The part is the beam between a quadcopter's folding joint and its motor. All positions are from its inner end.

- Inner end: a clamped socket, 20.05 mm bore, holds the first 32 mm. A 2.5 mm dowel stands in the socket's underside at 3 mm. The beam must seat on the socket's floor, not on the dowel.
- Outer end: a clamped sleeve, 20.05 mm bore, covers 176.5 to 215 mm. A 2.5 mm dowel enters from above at 188 mm.
- The two dowels alone set the motor upright, to about half a degree.
- Rotor axis at 201 mm, thrust 20 N upward.
- A speed controller, 17.7 mm wide and 5 mm thick with round edges, slides inside with its leads.
- Low mass matters, as four are carried on each aircraft. That makes 2,000 a year.

The clamps fix the outside at 20 mm, and the controller asks for a bore of about 18 mm. That leaves a 1 mm wall. The largest free moment is at the socket's mouth: 20 N x 169 mm = 3,380 N mm. Over a section modulus of 270 mm³ it gives 12.5 MPa, low for phenolic laminate tube, which weighs about half as much as aluminium of the same size.

So the part is stock tube, sawn to 215 mm, with two small milled features.

At the inner end a notch 2.55 mm wide takes the dowel. It is 4.6 mm deep, while the dowel reaches only 4.25 mm, so the tube's end meets the floor first. At 188 mm a 2.55 mm hole goes through both walls for the other dowel.

Notch and hole are cut in line in one clamping, because their alignment decides how upright the motor stands. The 0.05 mm of play at a 10 mm radius allows about 0.15 degrees either way at each end.

The model, in build123d:

```python
"""Arm tube. A notch for the socket's dowel, on the underside (+x), and a hole in line with it for the mount's."""

from build123d import *

WHEELBASE = 650
MOTOR_AT = WHEELBASE / 2
ARM_D, ARM_L, TUBE_WALL = 20, 215, 1
ROOT_AT = 79
ROOT_L = 39
BUTT_AT = ROOT_AT + ROOT_L
SOCKET_FLOOR = 6
KEY_SLIP = 2.55
MOUNT_KEY = -13
NOTCH_L = 4.6
TUBE_AT = BUTT_AT + SOCKET_FLOOR
TUBE_KEY = MOTOR_AT + MOUNT_KEY - TUBE_AT


def carbon_tube(d, length):
    with BuildPart() as tube:
        with BuildSketch():
            Circle(d / 2)
            Circle(d / 2 - TUBE_WALL, mode=Mode.SUBTRACT)
        extrude(amount=length)
    return tube.part


with BuildPart() as tube:
    add(carbon_tube(ARM_D, ARM_L))
    with BuildSketch(Plane.YZ):
        SlotOverall(2 * NOTCH_L, KEY_SLIP, rotation=90)
    extrude(amount=ARM_D, mode=Mode.SUBTRACT)
    with Locations((0, 0, TUBE_KEY)):
        Cylinder(KEY_SLIP / 2, 2 * ARM_D, rotation=(0, 90, 0), mode=Mode.SUBTRACT)

result = tube.part
```
